- The chamber of a vacuum pump's second stage, between two ground iron plates. Yearly need: 1,000.
- Datum, mm: u across and v up from the shaft.
- Steel rotor on the shaft: 109.9 across, 33.92 long. Its vanes slide 18 each turn. Gap to the bore at the top 0.05, end clearance 0.08, with oil to 80 °C.
- Gas enters from the front face at (52, 60), 16 across.
- It leaves upward on the left through a spring reed, 66 × 20, held by two M4 screws and kept under oil by a jet.
- Ballast air comes from above at u −53: M14 × 1 valve seat, 8 mm ball, which may drop about 1 mm and must not block the air. A spring below, 6.6 across and 8 long as fitted, holds the ball shut.
- Bearing oil passes through at (−10, 64).
- M10 tie rods: (±72, 32), (±59, −68). Sliding 8 mm dowels: (−72, 72), (74, 15).
- A 2 mm O-ring seals the rear joint.
- A sheet tunnel lies on top at v 84.

The rotor sets the bore. An 18 mm vane stroke needs the bore's centre 9 mm below the shaft, so its radius is 54.95 + 0.05 + 9 = 64 mm. The length is 33.92 + 0.08 = 34 mm.

Grey iron grows almost as the steel rotor does, so these gaps survive at 80 °C. The body is sand cast, the bore honed right through and the end faces ground. The dowel holes are placed from the bore within a zone of 0.026 mm, because they set the top gap.

The inlet is a slot 16 mm wide and 14 mm deep, milled from the front face into the bore. A 14 mm exhaust port rises on the left into a well 10 mm deep, where oil stands over the reed.

The ballast hole steps down to 7 mm, and that rim stops the 8 mm ball. A slot 12.5 by 5 mm across it lets air pass the ball to a 5.5 mm port.

The rear face has an O-ring groove 1.5 mm deep, which squeezes the cord by 25%.

The part in FreeCAD (millimetres):

```python
"""Second stator."""

import FreeCAD as App
import Part
from FreeCAD import Vector
from math import acos, asin, atan2, cos, degrees, radians, sin, tan

BORE = 128
OFFSET = 9
STAGE_2 = 34
DECK = 84
STATOR_R = 76
EAR_R = 13
DRAFT = 1.2
TIES = [(72, 32), (-72, 32), (59, -68), (-59, -68)]
DOWELS = [(-72, 72), (74, 15)]
DOWEL_SLIP = 8.02  # a dowel is driven into one piece and slides in the others, 8 F7
STACK_GROOVE = 3
STACK_DEPTH = 1.5
SUCTION = (52, 60)
TRANSFER_D = 16
OIL_U = -10
GALLERY_V = 64
REED_U = -8
REED_L = 66
REED_W = 20
REED_SUNK = 10
REED_SCREWS = (6, 17)
REED_PORT_U = -30
REED_PORT_D = 14
REED_Z = 17
BALLAST_U = -53
CHECK_THREAD = 14
CHECK_WELL = 13
CHECK_POCKET = 22
CHECK_POCKET_D = 7
POINT = tan(radians(20))  # slope of a drill's point
UP = Vector(0, 0, 1)
INWARD = Vector(0, -1, 0)


def at(points, z):
    return [Vector(u, v, z) for u, v in points]


def drill(places, way, d, depth, pitch=0, thread=0):
    """Holes of one size; a pitch means tapped."""
    core = (d - pitch) / 2
    tools = []
    for p in places:
        tools.append(Part.makeCylinder(core, depth, p, way))
        tools.append(Part.makeCone(core, 0, core * POINT, p + way * depth, way))
        if pitch:
            tools.append(Part.makeCylinder(d / 2, thread, p, way))
    return tools


def slot(a, b, width, depth):
    """A slot with its end centres at a and b, extruded along the vector depth."""
    along = (b - a).normalize() * (width / 2)
    side = depth.cross(b - a).normalize() * (width / 2)
    wire = Part.Wire([
        Part.Arc(a + side, a - along, a - side).toShape(),
        Part.LineSegment(a - side, b - side).toShape(),
        Part.Arc(b - side, b + along, b + side).toShape(),
        Part.LineSegment(b + side, a + side).toShape(),
    ])
    return Part.Face(wire).extrude(depth)


def around(radius, angle):
    """A point at a radius and angle from the bore's axis."""
    return radius * cos(radians(angle)), radius * sin(radians(angle)) - OFFSET


def outline(arcs, grow, z):
    """A closed wire of arcs joined by tangent lines, grown outwards.

    Each arc is a centre, a radius (negative if hollow) and the outward normal's angles at its ends.
    """
    runs = [[Vector(u + (r + grow) * cos(radians(a)), v + (r + grow) * sin(radians(a)), z)
             for a in (start, (start + end) / 2, end)]
            for (u, v), r, start, end in arcs]
    edges = []
    for run, following in zip(runs, runs[1:] + runs[:1]):
        edges.append(Part.Arc(*run).toShape())
        if run[-1].distanceToPoint(following[0]) > 1e-6:
            edges.append(Part.LineSegment(run[-1], following[0]).toShape())
    return Part.Wire(edges)


def stack_outline():
    r = 4
    turn = degrees(asin((EAR_R + r) / (STATOR_R + r)))

    def flank(start, end):
        """The round body between two arms, with a fillet at each."""
        return [(around(STATOR_R + r, start + turn), -r, start + 90, start + turn),
                ((0, -OFFSET), STATOR_R, start + turn, end - turn),
                (around(STATOR_R + r, end - turn), -r, end - turn, end - 90)]

    return ([((-DECK + r, -22 + r), r, 180, 270)]
            + flank(180, 225)
            + [(TIES[3], EAR_R, 135, 315)]
            + flank(225, 315)
            + [(TIES[2], EAR_R, 225, 405)]
            + flank(315, 360)
            + [((DECK - r, -22 + r), r, 270, 360),
               ((DECK - r, DECK + 4), r, 0, 90),
               ((-DECK + r, DECK + 4), r, 90, 180)])


def slab(arcs, length, top):
    """A casting that is parted at half its length; top: the height to which it is milled."""
    shrink = -length / 2 * tan(radians(DRAFT))
    casting = Part.makeLoft([outline(arcs, shrink, 0),
                             outline(arcs, 0, length / 2),
                             outline(arcs, shrink, length)], True, True)
    return casting.cut(Part.makeBox(4 * DECK, 20, length + 2, Vector(-2 * DECK, top, -1)))


def stack_ring():
    """The O-ring's line in a joint: round the bore and both ports, inside the tie rods and dowels."""
    radius, r = BORE / 2 + 5, 19
    foot, top = 20, DECK - 4.5
    sides = []
    for u_foot, u_top, side in ((-58, -68, -1), (56, 82, 1)):
        facing = degrees(atan2(-side * (u_top - u_foot), side * (top - foot))) % 360
        nu, nv = cos(radians(facing)), sin(radians(facing))
        corner = (u_top + r * (nv - 1) / nu, top - r)
        reach = nu * u_foot + nv * (foot + OFFSET) + r
        bearing = facing + side * degrees(acos(reach / (radius + r)))
        sides.append((corner, facing, bearing))
    (corner_1, facing_1, bearing_1), (corner_2, facing_2, bearing_2) = sides
    return [(corner_1, r, 90, facing_1),
            (around(radius + r, bearing_1), -r, facing_1, bearing_1),
            ((0, -OFFSET), radius, bearing_1, bearing_2),
            (around(radius + r, bearing_2), -r, bearing_2, facing_2),
            (corner_2, r, facing_2, 450)]


def stack_groove(z):
    down = Vector(0, 0, -STACK_DEPTH)
    outer = Part.Face(outline(stack_ring(), STACK_GROOVE / 2, z)).extrude(down)
    inner = Part.Face(outline(stack_ring(), -STACK_GROOVE / 2, z)).extrude(down)
    return outer.cut(inner)


length = STAGE_2
floor = DECK - REED_SUNK
reed_end = (REED_L - REED_W) / 2
duct = Vector(*SUCTION, 0)
BALLAST_IN = [Vector(BALLAST_U, DECK, STAGE_2 / 2)]
air_way = Vector(BALLAST_U, DECK - CHECK_WELL, STAGE_2 / 2)
air_way_end = Vector((12.5 - 5) / 2, 0, 0)

pockets = [
    # reed well
    slot(Vector(REED_U - reed_end, DECK, REED_Z), Vector(REED_U + reed_end, DECK, REED_Z),
         REED_W + 4, INWARD * REED_SUNK),
    # inlet port, from its duct into the bore
    slot(duct, duct * 0.65 + Vector(0, -OFFSET, 0) * 0.35, TRANSFER_D, UP * 14),
    # air way past the ball
    slot(air_way - air_way_end, air_way + air_way_end, 5, INWARD * 6),
]

holes = (
    drill(at(TIES, 0), UP, 11, length + 1)  # tie rods
    + drill(at(DOWELS, 0), UP, DOWEL_SLIP, length + 2)  # dowels
    + drill([Vector(REED_PORT_U, floor, REED_Z)], INWARD, REED_PORT_D, 33)  # exhaust port
    + drill([Vector(u, floor, REED_Z) for u in REED_SCREWS], INWARD, 4, 12, pitch=0.7, thread=9.5)  # reed screws
    + drill([Vector(OIL_U, GALLERY_V, 0)], UP, 5, STAGE_2 + 1)  # oil gallery
    + drill(BALLAST_IN, INWARD, CHECK_THREAD, CHECK_WELL, pitch=1, thread=11)  # check valve
    + drill(BALLAST_IN, INWARD, CHECK_POCKET_D, CHECK_POCKET)  # spring pocket; its rim stops the ball
    + drill(BALLAST_IN, INWARD, 5.5, 61.8)  # ballast port
)

bore = Part.makeCylinder(BORE / 2, length + 2, Vector(0, -OFFSET, -1))

piece = slab(stack_outline(), length, DECK)
for tool in [stack_groove(length)] + pockets + holes + [bore]:
    piece = piece.cut(tool)

result = piece.removeSplitter()
Part.show(result)
```
